Four of these per drone join the landing legs to the hub, so 400 a year. The leg is a carbon tube, 18 mm outside and 2.5 mm thick, that leans 22° from vertical and spreads outward as it goes down. Datum: the point where its axis meets the underside of the hub's level plate. The plate is 3 mm thick, and M4 screws come down through it at ±15.5 mm along the drone and ±7 mm across. At full thrust the slung load pulls the leg down with about 260 N; a 5 g landing pushes up with about 235 N and bends the leg outward. Crews must be able to swap a broken leg with a hex key.

The leg is pulled as hard as it is pushed, so the socket has to grip and not just locate. A slit collar does that, and it lets go again for a new leg.

I mill it from 6061. The collar is 24 mm across, 3 mm of wall round the tube, and reaches 32 mm down the leg. The bore is 26 mm deep and stops 6 mm short of the plate on the leg's axis, so a landing pushes the tube against solid metal. The slit runs through an ear on the outer side, which two M3 screws close.

At the top the collar grows into a 42 × 26 mm head, large enough for the four M4 threads. Collar and head are square to the leg, which keeps the milling simple. Only the seat and its four threads lie at 22° to them; the seat is cut on an angle plate.

The part in CadQuery (millimetres):

```python
"""Leg socket. The origin is where the leg's axis meets the underside of the hub's plate.
x runs along the drone, z up the leg and y outward, square to the leg; LEVEL turns the drone's level axes into these."""

import math
import cadquery as cq

LEAD_IN = 0.5  # chamfer at the mouths of bores
SLIT = 1  # saw cut of every pinch clamp
SAW_D = 40  # the slitting saw, whose arc ends a slit
PITCH = {3: 0.5, 4: 0.7, 5: 0.8, 6: 1}  # ISO 261 coarse threads
CLEARANCE = {3: 3.4, 4: 4.5, 5: 5.5, 6: 6.6}  # ISO 273 medium holes
BLEND_R = 4.5
LEG_D = 18
LEG_SPLAY = 22
LEG_END_GAP = 6
LEG_COLLAR_D, LEG_SOCKET_H, LEG_HEAD, LEG_HEAD_H, LEG_SCREW = 24, 32, (42, 26), 14, (15.5, 7)
LEG_EAR_W, LEG_EAR_Y, LEG_PINCH_Y = 12, 20, 15.5


def ear(z, height):
    return cq.Workplane("XY", origin=(0, LEG_EAR_Y / 2, z)).rect(LEG_EAR_W, LEG_EAR_Y).extrude(height)


def corners(y):
    """Picks the upright edges where the ear's sides meet the body at y."""
    x = LEG_EAR_W / 2 + 0.5
    return cq.selectors.BoxSelector((-x, y - 0.5, -LEG_SOCKET_H), (x, y + 0.5, LEG_HEAD_H))


splay = math.radians(LEG_SPLAY)
LEVEL = cq.Plane(origin=(0, 0, 0), xDir=(1, 0, 0), normal=(0, math.sin(splay), math.cos(splay)))
LEG_PINCH_Z = (-LEG_SOCKET_H + 5, -LEG_SOCKET_H + 12)

head = (
    cq.Workplane("XY")
    .box(*LEG_HEAD, 2 * LEG_HEAD_H)
    .edges("|Z")
    .fillet(4)
    .union(ear(-LEG_HEAD_H, 2 * LEG_HEAD_H))
    .edges("|Z")
    .edges(corners(LEG_HEAD[1] / 2))
    .fillet(BLEND_R)
)
collar = (
    cq.Workplane("XY", origin=(0, 0, -LEG_SOCKET_H))
    .circle(LEG_COLLAR_D / 2)
    .extrude(LEG_SOCKET_H + LEG_HEAD_H)
    .union(ear(-LEG_SOCKET_H, LEG_SOCKET_H + LEG_HEAD_H))
    .edges("|Z")
    .edges(corners(math.sqrt(LEG_COLLAR_D**2 - LEG_EAR_W**2) / 2))
    .fillet(BLEND_R)
)
above = cq.Workplane(LEVEL).rect(100, 100).extrude(50)
socket = head.union(collar).cut(above)

# A bore with its lead-in
bore = cq.Workplane("XY", origin=(0, 0, -LEG_SOCKET_H)).circle(LEG_D / 2).extrude(LEG_SOCKET_H - LEG_END_GAP)
socket = (
    socket.cut(bore)
    .faces("<Z")
    .edges("%CIRCLE")
    .edges(cq.selectors.RadiusNthSelector(1))  # between the blends and the collar
    .chamfer(LEAD_IN)
)

# What the slitting saw sweeps between two places of its centre
saw_y = LEG_D / 2 - 2 + SAW_D / 2
saw_top, saw_bottom = -LEG_END_GAP, -LEG_SOCKET_H - SAW_D / 2 - 5
slit = (
    cq.Workplane("YZ")
    .center(saw_y, (saw_top + saw_bottom) / 2)
    .slot2D(saw_top - saw_bottom + SAW_D, SAW_D, 90)
    .extrude(SLIT / 2, both=True)
)
socket = socket.cut(slit)

# Tapped holes for the leg's screws, square to the level top
for d, depth in ((4, 8.2), (4 - PITCH[4], 8.2 + 2 * PITCH[4])):
    socket = (
        socket.copyWorkplane(cq.Workplane(LEVEL))
        .rarray(2 * LEG_SCREW[0], 2 * LEG_SCREW[1], 2, 2)
        .hole(d, depth)
    )

# Clear through the near ear, tapped in the far one
for d, depth in ((CLEARANCE[3], (LEG_EAR_W - SLIT) / 2 + 0.1), (3, LEG_EAR_W)):
    socket = (
        socket.copyWorkplane(cq.Workplane("YZ", origin=(LEG_EAR_W / 2, 0, 0)))
        .pushPoints([(LEG_PINCH_Y, z) for z in LEG_PINCH_Z])
        .hole(d, depth)
    )

result = socket
```
